- First gear of a solar toy's drive, fixed on the motor shaft.
- Datum: the motor's front face. The shaft is smooth steel, 1.0 mm across, and ends at 3.8 mm. A bush 4 mm across stands out 0.7 mm round it and does not turn.
- Mate: 30 teeth, module 0.4, 20° pressure angle, profile shift −0.3, teeth thinned by 0.08 mm, 7.8 mm away. Its teeth lie from 1.55 to 3.55 mm.
- About 6,100 rpm, and up to 0.14 mN m at start; it runs dry.
- The motor has little power, so friction counts.
- Must not slip on the shaft at 60 °C.
- 100,000 a year.

The centre distance fixes the tooth count: 2 × 7.8/0.4 − 30 = 9. So few teeth are thin at the root, so I shift the profile by +0.3, which balances the mate's −0.3 and leaves the centres alone. The teeth are thinned by 0.02 mm, giving 0.1 of backlash with the mate.

It is moulded in acetal, which runs dry with little friction. The bore is 0.96 mm for the 1.0 shaft, and 2.8 mm deep. Some 0.9 mm of wall is left between bore and tooth root to hold that press.

The far end is closed by 0.8 mm. The shaft bottoms there, so the gear always stops 1.0 mm from the motor, 0.3 clear of the bush, with no gauge. The closed end also gives the sprue a place on the axis, so the teeth fill evenly. The teeth run the whole 3.6 mm, well past the mate on both sides.

The model, in build123d:

```python
"""Pinion. z = 0 is its open end, 1.0 mm in front of the motor's front face, and z points away from the motor."""

from math import acos, cos, degrees, pi, radians, sin, tan
from build123d import *

MOTOR_GRIP = 0.04
LEAD_IN = 0.3
PRESSURE_ANGLE, DEDENDUM = 20, 1.3
PINION = (0.4, 9, 0.3, 0.02)
PINION_SEAT = 2.8
GEAR_CAP = 0.8
MOTOR_SHAFT_D = 1


def polar(radius, angle, at=(0, 0)):
    return (at[0] + radius * cos(radians(angle)), at[1] + radius * sin(radians(angle)))


UP = (Align.CENTER, Align.CENTER, Align.MIN)


def post(at, radius, start, end, mode=Mode.ADD, taper=0):
    """A round boss or hole along z, which narrows by taper from start to end."""
    with Locations(Plane((*at, start), z_dir=(0, 0, end - start))):
        if taper:
            Cone(radius, radius - abs(end - start) * tan(radians(taper)), abs(end - start), align=UP, mode=mode)
        else:
            Cylinder(radius, abs(end - start), align=UP, mode=mode)


def bore(at, diameter, mouth, end):
    """A hole along z with a lead-in at its mouth."""
    post(at, diameter / 2, mouth, end, Mode.SUBTRACT)
    post(at, diameter / 2 + LEAD_IN * tan(radians(30)), mouth, mouth + (LEAD_IN if end > mouth else -LEAD_IN), Mode.SUBTRACT, 30)


def flank(gear):
    """Root and tip radius, and three points of one involute flank as radius and angle."""
    module, count, shift, thinning = gear
    pressure, pitch_r = radians(PRESSURE_ANGLE), module * count / 2
    base_r, root_r = pitch_r * cos(pressure), pitch_r - module * (DEDENDUM - shift)
    tip_r = pitch_r + module * (shift + 1)
    half = (pi / 2 + 2 * shift * tan(pressure)) / count - thinning / (2 * pitch_r) + tan(pressure) - pressure
    start = max(base_r, root_r)
    radii = (start, 0.55 * start + 0.45 * tip_r, tip_r)
    return root_r, tip_r, [(r, degrees(half - tan(acos(base_r / r)) + acos(base_r / r))) for r in radii]


def spur_outline(gear):
    root_r, _, points = flank(gear)
    step, foot = 360 / gear[1], points[0][1]
    with BuildSketch() as outline:
        with BuildLine():
            for middle in (k * step for k in range(gear[1])):
                rising, falling = ([polar(r, middle + way * a) for r, a in points] for way in (-1, 1))
                ThreePointArc(*rising)
                Line(rising[-1], falling[-1])
                ThreePointArc(*falling)
                gap = [polar(root_r, middle + foot), polar(root_r, middle + step - foot)]
                if root_r < points[0][0]:
                    gap = [falling[0], *gap, polar(points[0][0], middle + step - foot)]
                Polyline(*gap)
        make_face()
    return outline.sketch


with BuildPart() as pinion:
    extrude(spur_outline(PINION), PINION_SEAT + GEAR_CAP, dir=(0, 0, 1))
    bore((0, 0), MOTOR_SHAFT_D - MOTOR_GRIP, 0, PINION_SEAT)  # 1 mm motor shaft

result = pinion.part
```
